We need the left side of a floor-standing cabinet that carries a robot arm. Outside, the cabinet is 600 mm square for its first 30 mm of height, tapers over the next 730 to 152 square, then rises straight for 52. The front and rear sides, 2 mm steel, run full width; yours is welded between them, and to a 148 mm square top plate in the neck.

On the slope, measure x from the middle and y up from the lower bend. A 2 mm door fills y = 47 to 307, 502 wide at the bottom and 350 at the top. It opens 90 degrees about an axis parallel to its right edge, 12 mm in from that edge and 7 behind the outer face. A snap-in grommet for a 15 mm hole sits at (85, 27). Warm air must get out near the top. The arm can put 339 N m into the neck. 300 a year, indoors, on show.

One sheet can make skirt, slope and neck, so no seam crosses the path of the arm's load. I take 2 mm S235, laser cut and folded twice by 17 degrees with a 2 mm inside radius. The closed neck, 152 mm square, has a section modulus of about 59,000 mm³, so 339 N m gives only 6 MPa; 2 mm also matches the neighbours for welding.

The panel is 596 mm wide at the skirt and 148 at the neck, to stand between front and rear. The door opening leaves a 1.5 mm gap all round, and about 31 mm of sheet beside it. Because the hinge axis slants while the door's top edge is level, the door would foul the frame near the upper hinge corner as it swings. A wedge-shaped notch 21 mm wide, reaching 6.7 mm above the door's edge at its hinge end, clears it. The grommet gets its 15 mm hole, and a 25 mm vent sits 662 mm up the slope.

CAD program (FreeCAD, mm):

```python
"""Door panel."""

import math
import FreeCAD as App
import Part
from FreeCAD import Vector

BASE, NECK = 600, 152
SKIRT_H = 30
SLOPE_H = 730
NECK_H = 52
SHEET = 2
BEND_R = 2
LEAN = math.degrees(math.atan((BASE - NECK) / 2 / SLOPE_H))
SLOPE_L = math.hypot((BASE - NECK) / 2, SLOPE_H)
NARROWS = math.sin(math.radians(LEAN))  # a face's half width lost per mm up the slope
SLANT = math.degrees(math.atan(NARROWS))  # of a face's edges, and of the door's
VENT_D, VENT_AT = 25, 662
DOOR_LOW, DOOR_HIGH, DOOR_MARGIN, DOOR_GAP = 47, 307, 35, 1.5
HINGE_DEEP = 7
INLET_AT = (85, 27)
INLET_D = 15
SLOPE = App.Placement(Vector(0, -BASE / 2, SKIRT_H), App.Rotation(Vector(1, 0, 0), 90 - LEAN))  # on a panel's outside: x across, y up the slope, z outward
WALL_H = SKIRT_H + SLOPE_H + NECK_H


def half_width(up):
    return BASE / 2 - NARROWS * up


def rounded_face(*corners):
    """The face within these corners; each corner that is rounded has its radius third."""
    points = [Vector(corner[0], corner[1], 0) for corner in corners]
    turns = []
    for i, (x, y, *radius) in enumerate(corners):
        point = points[i]
        if not radius:
            turns.append([point])
            continue
        back = (points[i - 1] - point).normalize()
        ahead = (points[(i + 1) % len(points)] - point).normalize()
        half = back.getAngle(ahead) / 2
        reach = radius[0] / math.tan(half)
        middle = point + (back + ahead).normalize() * (radius[0] / math.sin(half) - radius[0])
        turns.append([point + back * reach, middle, point + ahead * reach])
    edges = []
    for i, turn in enumerate(turns):
        edges.append(Part.LineSegment(turns[i - 1][-1], turn[0]).toShape())
        if len(turn) == 3:
            edges.append(Part.Arc(*turn).toShape())
    return Part.Face(Part.Wire(edges))


def door_outline(gap):
    low, high, margin = DOOR_LOW - gap, DOOR_HIGH + gap, DOOR_MARGIN - gap * math.hypot(1, NARROWS)
    # room for the door's corner as it swings
    slant = math.radians(SLANT)
    across, along = Vector(math.cos(slant), math.sin(slant), 0), Vector(-math.sin(slant), math.cos(slant), 0)
    hinge = Vector(half_width(DOOR_HIGH) - DOOR_MARGIN, DOOR_HIGH, 0) + across * gap + along * HINGE_DEEP
    meets = hinge - across * ((hinge.y - high) / math.sin(slant))
    return rounded_face((margin - half_width(low), low, 2 + gap), (half_width(low) - margin, low, 2 + gap),
                        (hinge.x, hinge.y, 2), (meets.x, meets.y), (margin - half_width(high), high, 2 + gap))


def door_cut_outs():
    start, depth = -2 * SHEET, 4 * SHEET
    door = door_outline(DOOR_GAP).translated(Vector(0, 0, start)).extrude(Vector(0, 0, depth))
    vent = Part.makeCylinder(VENT_D / 2, depth, Vector(0, VENT_AT, start))
    inlet = Part.makeCylinder(INLET_D / 2, depth, Vector(INLET_AT[0], INLET_AT[1], start))
    return [door, vent, inlet]


# Panels that stand between the other two are this much narrower on each side: upright, and on the slope
upright, sloping = SHEET, SHEET / math.cos(math.radians(LEAN))
drop, low, high = SHEET * math.tan(math.radians(LEAN / 2)), SKIRT_H, SKIRT_H + SLOPE_H

# The section of a bent sheet, from the corners of its two faces
side = rounded_face((-BASE / 2, 0), (SHEET - BASE / 2, 0), (SHEET - BASE / 2, low - drop, BEND_R), (SHEET - NECK / 2, high - drop, BEND_R + SHEET),
                    (SHEET - NECK / 2, WALL_H), (-NECK / 2, WALL_H), (-NECK / 2, high, BEND_R), (-BASE / 2, low, BEND_R + SHEET))
width = BASE - 2 * upright
upended = App.Placement(Vector(0, 0, 0), App.Rotation(Vector(1, 1, 1), 120))  # x to y, y to z, z to x
panel = side.translated(Vector(0, 0, -width / 2)).extrude(Vector(0, 0, width)).transformed(upended.toMatrix())

corners = [(half_width(-50) - sloping, -50), (BASE, -50), (BASE, SLOPE_L + 100), (NECK / 2 - upright, SLOPE_L + 100),
           (NECK / 2 - upright, SLOPE_L + (upright - sloping) / NARROWS)]
points = [Vector(x, y, -30) for x, y in corners]
trim = Part.Face(Part.makePolygon(points + points[:1])).extrude(Vector(0, 0, 60))
trims = [trim, trim.mirror(Vector(0, 0, 0), Vector(1, 0, 0))]

for tool in trims + door_cut_outs():
    panel = panel.cut(tool.transformed(SLOPE.toMatrix()))

result = panel.removeSplitter()
Part.show(result)
```
